A spray nozzle hangs under a drone's arm, and we need the piece that carries it from a flat 2 mm aluminium plate. The plate has two 3.4 mm holes 21 mm apart, reached from above. Heads of other screws, 3 mm high, stand below the plate and begin 15 mm from the midpoint between the holes. The nozzle's 28 mm top has a central M8 x 1 thread, 12 mm deep with its first 2 mm relieved; its tip is 91 mm lower. Liquid enters the nozzle from the side, so this piece stays dry inside. It should survive a 50 N sideways knock at the tip. Spray drift wets it; 1,200 a year.

The knock decides the stud. At its first thread, 50 N × 89 mm = 4.45 N m meets a core of 6.77 mm, which gives 146 MPa. Turned 6061-T6 yields at about 276 MPa, so a solid stud in that alloy is enough, and black anodising protects it.

The flange is 28 mm across, 1 mm clear of the neighbouring screw heads, and 7 mm thick. Two M3 threads go right through it. M3 x 8 screws from above pass the plate and engage 6 mm.

Below the flange a 16 mm neck brings the total height to 12 mm, which holds the nozzle's top well below the screw heads. The neck's 8 mm radius leaves the M3 holes 1 mm clear, so they can be drilled and tapped straight through. Its end is the shoulder against which the nozzle tightens.

The M8 x 1 stud is 11 mm long and stops 1 mm short of the nozzle's floor.

CAD program (build123d, mm):

```python
"""Nozzle stem."""

from build123d import *

CUT = Mode.SUBTRACT
LEAD_IN = 0.5
STUD_D = 8
STEM_D = 28
STEM_FLANGE = 7
STEM_NECK = 16
STEM_L = 12
STEM_STUD = 11
STEM_SCREW_R = 10.5
ALONG = {"X": Rot(0, 90, 0), "-X": Rot(0, -90, 0), "Y": Rot(-90, 0, 0), "-Y": Rot(90, 0, 0), "Z": Rot(0, 0, 0), "-Z": Rot(180, 0, 0)}


def rod(d, start, end, axis="Z", mode=Mode.ADD):
    """A cylinder between two stations along an axis, at each current location."""
    with Locations(ALONG[axis] * Pos(0, 0, (start + end) / 2)):
        Cylinder(d / 2, abs(end - start), mode=mode)


def bore(d, start, end, axis="Z"):
    rod(d, start, end, axis, CUT)


with BuildPart() as stem:
    rod(STEM_D, -STEM_FLANGE, 0)
    chamfer(stem.edges().group_by(Axis.Z)[0], LEAD_IN)
    rod(STEM_NECK, -STEM_L, 0)
    rod(STUD_D, -STEM_L - STEM_STUD, 0)
    chamfer(stem.edges().group_by(Axis.Z)[0], 0.8)
    with PolarLocations(STEM_SCREW_R, 2):
        bore(3, -STEM_FLANGE, 0)

result = stem.part
```
